A pull on the mains cord of a kitchen appliance must never reach its terminals. This part grips the cord's sheath against the moulded base.
- Datum: the flat ends of two base posts, z = 0, at 16 mm centres. The cord passes midway between them, on the base's side (+z).
- The posts take 3 mm tapping screws with heads 2.4 mm high.
- The cord is a 6.5 mm rubber flex. Above it the base has a rib 3 mm wide along the cord, with its edge at z = 5.
- A cover lies at z = -6.
- Hold 60 N, pulled 25 times, with no more than 2 mm of slip.
- It touches the sheath of a 230 V cord, in a warm, dry room.
- Yearly need: 60,000.

A flat bar across the posts already squeezes the 6.5 mm cord to 5 mm under the rib. To hold by shape as well as friction, the bar has two teeth 0.6 mm high, 7 mm apart, one on each side of the 3 mm rib. They kink the sheath round it. Their sloped flanks press without cutting. The grip still has to pass the 60 N pull test.

The bar is 3 mm thick. With a 2.4 mm screw head it takes 5.4 mm of the 6 mm above the cover. It is 10 mm wide with round ends, and has 3.4 mm holes.

Glass-filled, flame-retardant nylon insulates, and bends slightly when the screws draw it down over a soft cord, where a brittle thermoset could crack. It is injection-moulded with a gate in its side, which leaves the gripping face clean.

CAD program (FreeCAD, mm):

```python
"""Cord clamp."""

import math

import FreeCAD as App
import Part
from FreeCAD import Vector

CLEAR = 3.4
CORD_D = 6.5
CLAMP_PITCH = 16
CLAMP_W = 10
CLAMP_T = 3

X = Vector(1, 0, 0)
Z = Vector(0, 0, 1)

# the plate narrows downwards by 2 degrees a side
top_r = CLAMP_W / 2
bottom_r = top_r - CLAMP_T * math.tan(math.radians(2))
x_end = CLAMP_PITCH / 2

profile = Part.makePolygon([
    Vector(-x_end, -bottom_r, -CLAMP_T),
    Vector(-x_end, bottom_r, -CLAMP_T),
    Vector(-x_end, top_r, 0),
    Vector(-x_end, -top_r, 0),
    Vector(-x_end, -bottom_r, -CLAMP_T),
])
middle = Part.Face(profile).extrude(Vector(CLAMP_PITCH, 0, 0))

half_cone = Part.makeCone(bottom_r, top_r, CLAMP_T, Vector(0, 0, -CLAMP_T), Z, 180)
right = half_cone.rotated(Vector(), Z, -90).translated(Vector(x_end, 0, 0))
left = half_cone.rotated(Vector(), Z, 90).translated(Vector(-x_end, 0, 0))

# two teeth kink the sheath round the base's rib
tooth_h = 0.6
tooth_x = (CORD_D + 1) / 2
tooth_y = 1.8 / 2
inset = tooth_h * math.tan(math.radians(30))
tooth = Part.makeWedge(
    -tooth_x, 0, -tooth_y, -tooth_y + inset, -tooth_x + inset,
    tooth_x, tooth_h, tooth_y, tooth_y - inset, tooth_x - inset,
).rotated(Vector(), X, 90)
teeth = [tooth.translated(Vector(0, s * (CLAMP_W - 3) / 2, 0)) for s in (-1, 1)]

body = middle.multiFuse([left, right] + teeth)

for x in (-x_end, x_end):
    body = body.cut(Part.makeCylinder(CLEAR / 2, CLAMP_T + 2, Vector(x, 0, -CLAMP_T - 1)))

result = body.removeSplitter()
Part.show(result)
```
